Design the fixed outer ring of a robot gear unit's main bearing. Heights are from its rear face.

- Thirty-six rollers, 4.5 x 4.4 mm and alternately crossed at 45 degrees, run on a 59.6 mm circle at height 5.7 mm. The worst carries 475 N.
- The inner ring is 59 mm across. Its seal track runs from 9 to 16.5 mm; the shaft seal is 59 x 69 x 5 mm.
- A gear flange, 80 mm across, lies on the rear face. Inside 60 mm it is a thin diaphragm that must stay free. An O-ring of 66 x 1 mm seals the joint. Four M3 screws enter by 5 mm on a 74 mm circle, at 45 degrees and every quarter turn.
- Twelve M3 housing bolts pass right through on the same circle, from 0 degrees. The housing locates on 80 h7.
- The link's seat turns at height 23.5 mm.

We need 4,000 a year. After hardening we can only grind.

The ring is both raceway and housing, so it is through-hardening bearing steel, 100Cr6. A forged ring avoids cutting away a 60 mm core. It is turned, drilled and tapped soft, then hardened and ground where things fit.

A 90 degree V, relieved at its root for the grinding wheel, takes both leans of roller. The 60.2 mm bore clears the inner ring by 0.6 mm all round. At 16 mm wide, the ring holds the 5 mm seal flush at the front, on its track, with a grease step of 1.6 mm behind it.

At the rear, a 63.6 mm step keeps the ring's seat about 2 mm outside the diaphragm's edge. The O-ring groove is 0.8 mm deep, which squeezes the 1 mm cord by a fifth. Apart from the broken edges, the tightest wall is 0.75 mm, between the 3.5 mm bolt holes and the seal's seat. The four threads are 6 mm deep for 5 mm of screw.

The part in build123d (millimetres):

```python
"""Outer ring."""

from math import radians, sqrt, tan
from build123d import *

BODY_D = 80
EDGE = 0.3  # chamfer of outside edges
HOLE_EDGE = 0.15
SCREW_D = 3
SCREW_PITCH = 0.5
SCREWS = 4
BOLT_HOLE = 3.5
OUTER_PCD, OUTER_HOLES, REAR_SCREW_ANGLE = 74, 12, 45
TAP_DRILL = SCREW_D - SCREW_PITCH
THREAD_DEPTH, TAP_DRILL_DEPTH = 6, 7.5
DRILL_POINT = 118
RING_W = 16
INNER_RING_D = 59
OUTER_RING_BORE = 60.2
ROLLER_D = 4.5
RACE_R = (OUTER_RING_BORE + INNER_RING_D) / 4
RACE_AT = 5.7  # above the outer ring's rear face
RACE_V = ROLLER_D / sqrt(2)  # no play: the rollers' grade is picked for a light preload
RELIEF_W, RELIEF_DEPTH = 0.9, 0.1  # grinding relief at the root of each V
SEAL_D, SEAL_W = 69, 5
GREASE_STEP_D, GREASE_STEP_DEPTH = 67.4, 1.6  # room behind the seal
REAR_STEP_D, REAR_STEP_DEPTH = 63.6, 1.6  # room before the diaphragm
STEP_CORNER = 0.6
CORD, GLAND_DEPTH, GLAND_W = 1, 0.8, 1.5
FLANGE_ORING_BORE = 66
ON_FLOOR = (Align.CENTER, Align.CENTER, Align.MIN)


def point_length(d):
    """Length of a twist drill's point."""
    return d / 2 / tan(radians(DRILL_POINT / 2))


def rims(builder, d, *heights):
    """The round edges of one diameter at the given heights."""
    return [e for e in builder.edges().filter_by(GeomType.CIRCLE)
            if abs(2 * e.radius - d) < 1e-4 and any(abs(e.arc_center.Z - z) < 1e-4 for z in heights)]


def annulus(d, bore, z=0):
    with BuildSketch(Plane.XY.offset(z)) as ring:
        Circle(d / 2)
        Circle(bore / 2, mode=Mode.SUBTRACT)
    return ring.sketch


def raceway(z):
    """Section of the rollers' channel: a square on its corner, relieved at the two roots."""
    with BuildSketch(Plane.XZ) as channel:
        with Locations((RACE_R, z)):
            RegularPolygon(RACE_V, 4)
            Rectangle(2 * (RACE_V + RELIEF_DEPTH), RELIEF_W)
    return channel.sketch


def tapped_hole():
    """The room of a blind M3 thread, from z = 0 down."""
    with BuildPart() as hole:
        with BuildSketch(Plane.XZ):
            Polygon((0, 0), (0, -TAP_DRILL_DEPTH - point_length(TAP_DRILL)), (TAP_DRILL / 2, -TAP_DRILL_DEPTH),
                    (TAP_DRILL / 2, -THREAD_DEPTH), (SCREW_D / 2, -THREAD_DEPTH), (SCREW_D / 2, -HOLE_EDGE),
                    (SCREW_D / 2 + HOLE_EDGE, 0), align=None)
        revolve(axis=Axis.Z)
    return hole.part


gland = FLANGE_ORING_BORE + CORD
with BuildPart() as ring:
    extrude(annulus(BODY_D, OUTER_RING_BORE), RING_W)
    with Locations((0, 0, RING_W)):
        CounterBoreHole(GREASE_STEP_D / 2, SEAL_D / 2, SEAL_W, SEAL_W + GREASE_STEP_DEPTH)
    Cylinder(REAR_STEP_D / 2, REAR_STEP_DEPTH, align=ON_FLOOR, mode=Mode.SUBTRACT)
    chamfer(rims(ring, BODY_D, 0, RING_W) + rims(ring, SEAL_D, RING_W) + rims(ring, REAR_STEP_D, 0), EDGE)
    fillet(rims(ring, GREASE_STEP_D, RING_W - SEAL_W - GREASE_STEP_DEPTH) + rims(ring, REAR_STEP_D, REAR_STEP_DEPTH), STEP_CORNER)
    revolve(raceway(RACE_AT), Axis.Z, mode=Mode.SUBTRACT)
    extrude(annulus(gland + GLAND_W, gland - GLAND_W), GLAND_DEPTH, mode=Mode.SUBTRACT)
    with Locations(Pos(0, 0, RING_W), Rot(180, 0, 0)), PolarLocations(OUTER_PCD / 2, OUTER_HOLES):
        CounterSinkHole(BOLT_HOLE / 2, BOLT_HOLE / 2 + HOLE_EDGE, RING_W / 2, counter_sink_angle=90)
    with Locations(Rot(180, 0, 0)), PolarLocations(OUTER_PCD / 2, SCREWS, REAR_SCREW_ANGLE):
        add(tapped_hole(), mode=Mode.SUBTRACT)

result = ring.part
```
